- Turns in a small direct-drive motor and lets a finished wiring loom pass through its middle.
- Datum: the bell's outer face, z into the motor.
- Bell hub: 6.00 mm bore from z −0.8 to 3.0, pressed on.
- Bearings: 6 mm bore, z 3.4 to 6.4 and 12.8 to 15.8. A push on the bell must go straight into the first inner ring; the second ring slides under a spring washer, then is bonded.
- Stop plate: z 16.2 to 17.7, driven without slip and fitting one way only.
- E-clip DIN 6799 size 5 at z 17.7 to 18.4, then a ring magnet 10 × 6 × 2 mm.
- Loom: the plug's section is 3.2 × 1.2 mm; the wires twist 160° each way.
- Load: 1 N·m from bell to stop plate, with 150 N sideways at the plate.
- Quantity: 15,000 a year.

The plug has a diagonal of 3.4 mm, so the bore is 4.2 mm. Inside a 6 mm bearing that leaves a wall of 0.89 mm. At 1 N·m the 0.5 mm wall behind the deeper flat sees about 50 MPa of shear, so the edges that drive the stop plate matter more. They take roughly 400 N (1000 / 2.5), which calls for hardened 420 stainless.

It is turned, its flats are milled, and after hardening the journal and seat are ground. The seat is 6.03 mm for the press, and the journal 5.98 mm so that the second ring can slide. A 7 mm collar between them bears on the first inner ring.

Two flats, 2.6 and 2.8 mm from the axis, let the plate go on one way only. They start at z 15.8, just past the second bearing. The clip groove leaves 0.4 mm of wall, but it lies beyond the stop plate and carries no torque. Both bore ends are chamfered for the wires.

The model, in CadQuery:

```python
"""Shaft."""

import math
import cadquery as cq

MOTOR_D = 27
MOTOR_R = MOTOR_D / 2
LEAD_IN = 0.3
PRESS = 0.03
CAP_HUB_Z = 3
BEARING_BORE = 6
INNER_RING_D = 7
TUBE_Z = 3.4
SPIGOT_Z = 15.8
WASHER_T = 0.4
STOP_T = 1.5
STOP_Z = SPIGOT_Z + WASHER_T
CLIP_Z = STOP_Z + STOP_T
CLIP_T = 0.7
GROOVE_D = 5
GROOVE_W = 0.75
GROOVE_Z = CLIP_Z + CLIP_T - GROOVE_W
SENSE_L = 2
SENSE_Z = CLIP_Z + CLIP_T
SHAFT_BORE, SHAFT_Z, SHAFT_END = 4.2, -0.6, SENSE_Z + SENSE_L  # the bore passes a loom's plug edgewise
SHAFT_FLATS = (2.6, -2.8)  # unequal, so that the stop plate goes on one way only
JOURNAL_D = BEARING_BORE - 0.02  # the inner rings slide under the preload, and are bonded there


def turned(*profile):
    """A solid turned about z, from the (r, z) corners of half its section."""
    return cq.Workplane("XZ").polyline(profile).close().revolve(360, (0, 0), (0, 1))


def beyond(flat):
    """What a flat takes away."""
    return (
        cq.Workplane("XY", origin=(0, 0, SPIGOT_Z))
        .center(0, flat + math.copysign(MOTOR_R / 2, flat))
        .rect(MOTOR_D, MOTOR_R)
        .extrude(SHAFT_END - SPIGOT_Z)
    )


seat, journal, bore = (BEARING_BORE + PRESS) / 2, JOURNAL_D / 2, SHAFT_BORE / 2
shaft = turned((bore + LEAD_IN, SHAFT_Z), (seat - LEAD_IN, SHAFT_Z), (seat, SHAFT_Z + LEAD_IN), (seat, CAP_HUB_Z),
               (INNER_RING_D / 2, CAP_HUB_Z), (INNER_RING_D / 2, TUBE_Z), (journal, TUBE_Z),
               (journal, GROOVE_Z), (GROOVE_D / 2, GROOVE_Z), (GROOVE_D / 2, GROOVE_Z + GROOVE_W), (journal, GROOVE_Z + GROOVE_W),
               (journal, SHAFT_END - LEAD_IN), (journal - LEAD_IN, SHAFT_END), (bore + LEAD_IN, SHAFT_END),
               (bore, SHAFT_END - LEAD_IN), (bore, SHAFT_Z + LEAD_IN))
for flat in SHAFT_FLATS:  # they drive the stop plate
    shaft = shaft.cut(beyond(flat))

result = shaft
```
